Background: a sheet-steel motor enclosure on a rotary indexer has one open end, closed by a removable plate on a foam gasket. This part is permanently fixed inside that end, flush with it, and gives the gasket and plate a firm seat.

- The enclosure is 166 x 266 mm outside and 162 x 262 mm inside, with 3 mm inside radii at the two front corners.
- Datum: the outside lower back corner. Four M5 tie rods pass through at 11.5 and 154.5 mm forward, 16 and 250 mm up. Their nuts pull the end plate, and through this part the enclosure, toward the indexer.
- Two M5 screws also hold the plate, at the same forward distances and 133 mm up. They must find their thread here.
- Spacers 8 mm in diameter stand on this part at all six places and limit the gasket's squeeze.
- Sockets with a 30 mm hexagon, ready wired, and the fitter's hand pass through the middle.
- Make 300 a year.

The edge of the enclosure's sheet is too narrow to seat a gasket or hold a thread, so this part adds a flat rim inside it. It is laser cut in one piece from S235 steel. A ring made from strips would need four corner welds, and these could pull the gasket face out of flat.

The outside is 162 x 262 mm, to fit the enclosure. The rim is 16 mm wide, so its inner edge lies 18 mm from the enclosure's outside. The spacers reach 15.5 mm in from there and are fully supported. The opening that remains, 130 x 230 mm, lets a hand and the wired sockets through.

The thickness is 5 mm. That gives the two M5 screws six turns of thread (5 / 0.8) without weld nuts, and makes the rim about 16 times as stiff as 2 mm sheet of the same width, (5 / 2)³. The four tie rods pass through 5.5 mm clearance holes.

The part in OpenSCAD (millimetres):

```openscad
// End frame, lying flat. The datum, the enclosure's outside lower back corner, is at x = 0, y = 7.
// Forward is -x, up is +y, and the thickness runs along z.

$fn = 96;

CLEAR_5 = 5.5;
CASE_DEPTH = 166;
CASE_BOTTOM = 7;
CASE_TOP = 273;
SHEET = 2;
BEND_R = 3;
FRAME_WIDTH = 16;
FRAME_SHEET = 5;
SCREW_INSET = 11.5;
CASE_AT = [-CASE_DEPTH / 2, (CASE_TOP + CASE_BOTTOM) / 2];
TIE_RODS = [for (y = [-SCREW_INSET, SCREW_INSET - CASE_DEPTH], v = [-117, 117]) [y, CASE_AT[1] + v]];
END_SCREWS = [for (i = [0, 2]) [TIE_RODS[i][0], CASE_AT[1]]];

eps = 0.01;

// The enclosure's outside section in x and y, drawn in by inset on all sides.
module case_outline(inset = 0, corner = BEND_R + SHEET) {
    front = inset - CASE_DEPTH;
    low = CASE_BOTTOM + inset;
    high = CASE_TOP - inset;
    hull() {
        for (v = [low + corner, high - corner])
            translate([front + corner, v]) circle(r = corner);
        for (v = [low + 1, high - 1])
            translate([-inset - 1, v]) circle(r = 1);
    }
}

difference() {
    linear_extrude(FRAME_SHEET)
        case_outline(SHEET, BEND_R);
    translate([0, 0, -eps])
        linear_extrude(FRAME_SHEET + 2 * eps) {
            case_outline(SHEET + FRAME_WIDTH, BEND_R);
            for (p = END_SCREWS)
                translate(p) circle(d = 5);
            for (p = TIE_RODS)
                translate(p) circle(d = CLEAR_5);
        }
}
```
